The top of a dark photographic chamber has to let a lens look in and a filter lever out, and admit no other light. Coordinates are x from the centreline and y back from the front plate's front face; heights are from the ceiling.

- It closes the space between the front plate (rear face y 1.2) and the back plate (y 285). The side walls lean in at 20.8° from upright, and their outer faces reach ceiling level at x ±121.3.
- Lens: axis at (0, 135), front 3 mm above the ceiling, in a foam sleeve 70 mm across that stands on this part.
- Below, a filter slider with 44 mm openings rubs on the ceiling. It covers x −34 to 117, y 78 to 168, and shifts 56 mm to the left.
- Its 8 mm lever rises at (50, 88). This part must stop it at both ends.
- The slider's guide hangs from four M4 points at x −75 and 90, y 67 and 179.
- The outer cover leaves about 7 mm above this part at the rear, and 17 mm at the front.
- Once this part is welded in, a 6 mm bead of black sealant is run along the inside corners at the front and back plates.
- 1,500 are needed yearly.

This part is a lid, a lens port and an end stop in one, so I make it from one 1.21 mm steel sheet, laser cut, bent, spot welded in place and powder coated black.

All four sides turn down in laps of about 16 mm, wide enough for spot welds. The side laps lie outside the leaning walls at their 20.8°; the front and rear laps stand inside the two plates.

The bends stop short of each other, which leaves a gap of about 17 x 2.4 mm open at each of the four corners. By itself this part therefore lets in light there: the bead of black sealant must fill all four gaps.

The lens opening is 44 mm, the same as the slider's, on the axis at (0, 135). The lever's slot is 64 x 9 mm. Less the 8 mm lever, that leaves exactly the 56 mm of travel, so the slot's ends are the stops and no other part is needed.

The slot lets in no direct light. It spans x −10 to 54, and the slider beneath covers that at both ends of its travel: −34 to 117, then −90 to 61. The slot also ends 7.5 mm in front of the foam sleeve, which keeps a full ring to stand on.

The guide's four M4 screws go into self-clinching nuts, pressed into 5.4 mm holes at x −75 and 90, y 67 and 179. The program as printed lacks these four places. To cut the holes it needs this line above `result`: `PLACES["Roof nut"] = [Pos(x, y, ROOF) for x in (-75, 90) for y in (67, 179)]`.

The model, in build123d:

```python
"""Roof. x and y are as in the brief; z points up, and the ceiling is at z = 740."""

import math
from build123d import *

CUT = Mode.SUBTRACT
T = 1.21
BEND, LAP = 2 * T, 16
HALF, DEEP, EAVES, ROOF, ROOF_HALF = 196, 285, 540, 740, 120  # the chamber inside
LEAN = math.degrees(math.atan2(HALF - ROOF_HALF, ROOF - EAVES))
LENS_Y = 135
LENS_OPENING = 44
SHIFT = 56
LEVER_AT = (50, 88)
LEVER_D = 8


def box(x0, x1, y0, y1, r=0):
    return [(x0, y0, r), (x1, y0, r), (x1, y1, r), (x0, y1, r)]


def outline(points, grow=0):
    """A face through corners (x, y, radius); a point without a radius is the middle of an arc."""
    if sum(p[0] * q[1] - p[1] * q[0] for p, q in zip(points, points[1:] + points[:1])) < 0:
        points = points[:1] + points[:0:-1]
    ring = points + points[:1]
    wire = Wire([Edge.make_line(p[:2], q[:2]) if len(q) == 3 else Edge.make_three_point_arc(p[:2], q, ring[k + 2][:2])
                 for k, (p, q) in enumerate(zip(ring, ring[1:])) if len(p) == 3])
    face = Face(wire.offset_2d(grow, Kind.INTERSECTION) if grow else wire)
    for x, y, r in (p for p in points if len(p) == 3 and p[2]):
        face = face.fillet_2d(r + grow, [face.vertices().sort_by_distance((x, y, 0))[0]])
    return face


def slab(points, z0, z1, plane=Plane.XY, grow=0):
    return Solid.extrude(plane.offset(z0) * outline(points, grow), plane.z_dir * (z1 - z0))


def holes(places, d, long=16):
    return [p * Solid.make_cylinder(d / 2, long, Plane.XY.offset(-long / 2)) for p in places]


def strip(path, z0, z1, plane, t=T):
    """Sheet bent along a path, with the metal on its left, from z0 to z1 across."""
    ways = [(Vector(q) - Vector(p)).normalized() for p, q in zip(path, path[1:])]
    near, far = [], []
    for p, a, b in zip(path, ways[:1] + ways, ways + ways[-1:]):
        turn, out = a.cross(b).Z, Vector(p) + Vector(0, 0, 1).cross(a + b) * t / (1 + a.dot(b))
        near.append((*p, 0 if a is b else 2 * t if turn > 0 else t))
        far.append((out.X, out.Y, 0 if a is b else t if turn > 0 else 2 * t))
    return slab(near + far[::-1], z0, z1, plane)


def sheet(parts, *cuts):
    """One blank: its panels and flanges, less the openings and holes."""
    with BuildPart() as part:
        add(parts)
        for cut in cuts:
            add(cut, mode=CUT)
    return part.part


def seats(host):
    """The holes of what is pressed into a piece."""
    return [hole for name, (where, d) in PRESSED_IN.items() if where == host for hole in holes(PLACES[name], d, 8)]


P = PLACES = {name: [Pos()] for name in ("Plinth", "Socket panel", "Deck", "Front plate", "Right wall", "Left wall", "Roof", "Back plate", "Slider guide", "Mast", "Camera arm",
                                         "Camera channel", "Door plate", "Tray", "Drawer plate", "Cover", "Reflector", "UV glass", "Glass frame", "Glass pad", "Glass joint",
                                         "Sill rail", "Jamb plate", "Stay", "Stay bracket", "Front bead", "Rear bead", "Floor bead")}
PRESSED_IN = {  # the piece that each is pressed into, and its hole
    "Foot nut": ("Plinth", 8.7), "Plinth nut": ("Plinth", 5.4), "Earth stud": ("Plinth", 4), "Board standoff": ("Socket panel", 4.2), "Inlet nut": ("Socket panel", 4.2),
    "Shelf nut": ("Socket panel", 5.4), "Shelf mount": ("Socket panel", 5.4), "Panel stud": ("Socket panel", 4), "Clip standoff": ("Deck", 7.1), "Deck stud": ("Deck", 4),
    "Front nut": ("Front plate", 5.4), "Wall nut": ("Wall", 5.4), "Switch standoff": ("Right wall", 4.2), "Wall mount": ("Right wall", 5.4), "Roof nut": ("Roof", 5.4),
    "Back nut": ("Back plate", 5.4), "Back mount": ("Back plate", 5.4), "Mast nut": ("Mast", 5.4), "Knob nut": ("Camera arm", 8.7), "Guide stud": ("Camera arm", 6),
    "Door nut": ("Door plate", 4.2), "Stay stud": ("Stay", 4), "Drawer nut": ("Drawer plate", 4.2),
    "Tray nut": ("Tray", 5.4), "Cut-out nut": ("Tray", 4.2), "Tray mount": ("Tray", 5.4), "Reflector standoff": ("Tray", 7.1), "Tray stud": ("Tray", 4)}

lean = math.radians(LEAN)
ridge = ROOF_HALF + T / math.cos(lean)
eaves = (ridge + LAP * math.sin(lean), ROOF - LAP * math.cos(lean))
lever = box(LEVER_AT[0] - SHIFT - LEVER_D / 2, LEVER_AT[0] + LEVER_D / 2, LEVER_AT[1] - 4.5, LEVER_AT[1] + 4.5, 3)  # its ends stop the lever

result = sheet([strip([(-eaves[0], eaves[1]), (-ridge, ROOF), (ridge, ROOF), eaves], BEND - DEEP, -T - BEND, Plane.XZ),
              strip([(DEEP, ROOF - LAP), (DEEP, ROOF + T), (T, ROOF + T), (T, ROOF - LAP)], LAP - ROOF_HALF, ROOF_HALF - LAP, Plane.YZ)],
             slab(lever, ROOF, ROOF + T), holes([Pos(0, LENS_Y, ROOF)], LENS_OPENING), seats("Roof"))
```
